Fourteen magnets line the turning bell of a small brushless motor. They need a ring behind them that closes their magnetic circuit and holds them at 21,500 rpm.

Heights are measured down from the shoulder of the bell's cap:
- The cap's spigot is 30.56 mm across and 1 mm long; the ring is glued over it.
- The magnets, 7 mm long and 5.3 mm wide, lie from 1 to 8 mm and are glued inside on the same diameter. Each weighs 0.29 g. Count on 1 T over each face.
- Balancing putty, 0.6 mm high, needs a place below the magnets.
- The motor's fixed feet begin at 10.3 mm.
- Outside diameter: 34 mm at most.
- The motor works in damp air; 12,000 rings a year.

The ring must carry flux, so it is mild steel, turned and bored from tube in one chucking, which keeps inside and outside concentric for balance.

Each magnet sends 1 T x 5.3 x 7 mm = 37 µWb into the ring, and half goes each way. With a wall of 1.3 mm and a height of 8.7 mm, that is 18.5 µWb through 11.3 mm², or 1.64 T, which mild steel still carries. A 1 mm wall would need 2.1 T and saturate.

The bore is 30.6 mm, which leaves a film of glue on spigot and magnets, and the outside comes to 33.2 mm. The height leaves a 0.7 mm lip below the magnets for the putty, and 1.6 mm above the feet. Spin stresses the steel by only about 15 MPa.

It is painted against rust, but the bore stays bare for the glue. Once the magnets are in, and before balancing, the steel still bare between and below them gets a thin coat of epoxy, or it would rust in the damp air. The lower outer edge has a 0.3 mm chamfer.

CAD program (CadQuery, mm):

```python
"""Flux ring. Heights run up from the motor's mounting face; the shoulder of the bell's cap is at z = 14.3."""

import cadquery as cq

STATOR_D = 28
MAGNET_T = 1.1
AIR_GAP = 0.2
BELL_D = 33.2
RING_BORE = STATOR_D + 2 * (AIR_GAP + MAGNET_T)     # the ring's wall carries the magnets' flux below the steel's knee
RING_Z, RING_TOP = 5.6, 14.3
EDGE = 0.3                          # chamfer on the lower outer edge

result = (
    cq.Workplane("XY", origin=(0, 0, RING_Z))
    .circle(BELL_D / 2)
    .extrude(RING_TOP - RING_Z)
    .faces("<Z")
    .edges()
    .chamfer(EDGE)
    .cut(
        cq.Workplane("XY", origin=(0, 0, RING_Z))
        .circle(RING_BORE / 2)
        .extrude(RING_TOP - RING_Z)
    )
)
```
